In a servo's gear train this wheel takes 0.7 N·m at stall and passes it to a pinion on the same axis, over the top of a fixed post. Heights are from the underside of the wheel's teeth.

- Driver: 13 teeth, module 0.4, 20°, profile shift +0.35, 15 mm away, teeth from z = -0.5 to 2.1.
- Fixed post on our axis: 9.2 mm across, top at z = 4.1.
- Driven pinion: hardened, 12 teeth, module 0.5, shift +0.4. Its teeth are turned down to 6.6 mm between z = 4.2 and 7.3 to receive this part; above that they are full.
- On the driver's axis another pinion, 10.6 mm across, starts at z = 2.2, and a wheel of 24.6 mm at z = 7.9.

It runs in grease. We need 10,000 a year.

The drive comes in low and must leave above the post, so the wheel becomes a bell. A 15 mm centre distance at module 0.4 gives 2 x 15 / 0.4 - 13 = 62 teeth; a shift of -0.35 matches the driver's.

The toothed rim is 1.7 mm thick and ends 0.5 mm below the neighbouring pinion. The tooth force is only 0.7 / 0.0124 = 56 N, so that face is enough in case-hardened 16MnCr5.

The bell is 14 mm outside and 10.2 mm inside, 0.5 mm clear of the post all round. Its top stays 0.6 mm under the wheel above. Inside corners have 0.5 mm radii, since the part is hardened.

A broached socket 3.1 mm long fits the pinion's shortened teeth. It is 0.02 mm tight on their tips and size for size on the flanks, so the press fit centres the wheel while the teeth carry the torque. The blank is turned, broached, hobbed, hardened and ground flat. Hardening shifts the socket's size a little, so the wheel is pressed on with retaining compound, which fills what the quench leaves open.

The part in build123d (millimetres):

```python
"""Second wheel. Z_ sizes are heights above the servo's floor; the part's own origin lies on its axis, at the underside of its teeth."""

import math
from build123d import *

MESH = [(0.3, 13, 81, 0.4), (0.4, 13, 62, 0.35), (0.5, 12, 48, 0.4), (0.6, 15, 42, 0.35)]
PRESSURE_ANGLE = 20
BACKLASH = {0.3: 0.04, 0.4: 0.04, 0.5: 0.025, 0.6: 0.02}
PINION = [(m, z1, x) for m, z1, _, x in MESH]
WHEEL = [(m, z2, -x) for m, _, z2, x in MESH]
Z_WHEEL = {1: (36.7, 38.1), 2: (38.6, 40.3), 3: (46.5, 49), 4: (38.7, 45.9)}  # faces that pass each other clear all end play
Z_PINION = {0: (36.3, 38.4), 1: (36.7, 40.7), 2: (42.8, 49), 3: (40.8, 49)}
BELL_D, BELL_BORE, BELL_EDGE, Z_BELL = 14, 10.2, 1, 45.9  # the bell covers the fixed post
Z_STUB = {1: Z_WHEEL[1], 2: (Z_PINION[2][0], Z_BELL), 3: Z_WHEEL[3]}  # where a wheel sits on its pinion
STUB_D = {1: 5.7, 2: 6.6, 3: 9.7}  # the pinions' teeth are turned down to a serration
SOCKET_D = {1: 4.9, 2: 5.6, 3: 8.5}  # the wheels' bores before broaching
PRESS = 0.02
ROOT_R = 0.5  # inside corners of hardened and of moulded pieces
UP = (Align.CENTER, Align.CENTER, Align.MIN)


def level(z, origin=0):
    return Plane.XY.offset(z - origin)


def span(heights):
    return heights[1] - heights[0]


def polar(r, angle):
    return r * math.cos(angle), r * math.sin(angle)


def tip_d(module, teeth, shift):
    return module * (teeth + 2 + 2 * shift)


def root_d(module, teeth, shift):
    return module * (teeth - 2.5 + 2 * shift)


def half_tooth(r, module, teeth, shift, thinning):
    """Half the angle that an involute tooth takes at radius r."""
    a = math.radians(PRESSURE_ANGLE)
    b = math.acos(min(module * teeth / 2 * math.cos(a) / r, 1))
    return (math.pi / 2 + 2 * shift * math.tan(a) - thinning / module) / teeth + math.tan(a) - a - math.tan(b) + b


def toothed(gear, over=0):
    """Outline of an involute gear with round roots and a tooth on +x; over lengthens the teeth."""
    module, teeth, _ = gear
    root, tip, pitch = root_d(*gear) / 2, tip_d(*gear) / 2 + over, 2 * math.pi / teeth
    heel = root + module / 4
    foot = max(heel, module * teeth / 2 * math.cos(math.radians(PRESSURE_ANGLE)))
    flank = [(r, half_tooth(r, *gear, BACKLASH[module])) for r in (foot, (foot + tip) / 2, tip)]
    with BuildLine() as tooth:
        for side in (-1, 1):
            ThreePointArc([polar(r, side * a) for r, a in flank])
            if foot > heel:
                Line(polar(heel, side * flank[0][1]), polar(foot, side * flank[0][1]))
        ThreePointArc([polar(tip, side * flank[2][1]) for side in (-1, 0, 1)])
        ThreePointArc(polar(heel, flank[0][1]), polar(root, pitch / 2), polar(heel, pitch - flank[0][1]))
    with BuildSketch() as outline:
        make_face([edge.rotate(Axis.Z, 360 * k / teeth) for k in range(teeth) for edge in tooth.edges()])
    return outline.sketch


def socket(n):
    """The broached socket of wheel n, tight on the tips of its pinion's stub teeth, and size for size on their flanks."""
    with BuildSketch() as section:
        add(toothed(PINION[n]))
        Circle((STUB_D[n] - PRESS) / 2, mode=Mode.INTERSECT)
        Circle(SOCKET_D[n] / 2)
    return section.sketch


def rim(builder, d, z):
    """The circular edge of diameter d at height z."""
    return next(e for e in builder.edges().filter_by(GeomType.CIRCLE) if abs(2 * e.radius - d) + abs(e.arc_center.Z - z) < 1e-4)


n = 2

low = Z_WHEEL[n][0]
with BuildPart() as wheel:
    with BuildSketch():
        add(toothed(WHEEL[n - 1]))
    extrude(amount=span(Z_WHEEL[n]))
    if Z_STUB[n] != Z_WHEEL[n]:  # the bell
        Cylinder(BELL_D / 2, Z_BELL - low, align=UP)
        chamfer(wheel.edges().group_by(Axis.Z)[-1], BELL_EDGE)
        Cylinder(BELL_BORE / 2, Z_STUB[n][0] - low, align=UP, mode=Mode.SUBTRACT)
        fillet([rim(wheel, BELL_D, span(Z_WHEEL[n])), rim(wheel, BELL_BORE, Z_STUB[n][0] - low)], ROOT_R)
    with BuildSketch(level(Z_STUB[n][0], low)):
        add(socket(n))
    extrude(amount=span(Z_STUB[n]), mode=Mode.SUBTRACT)

result = wheel.part
```
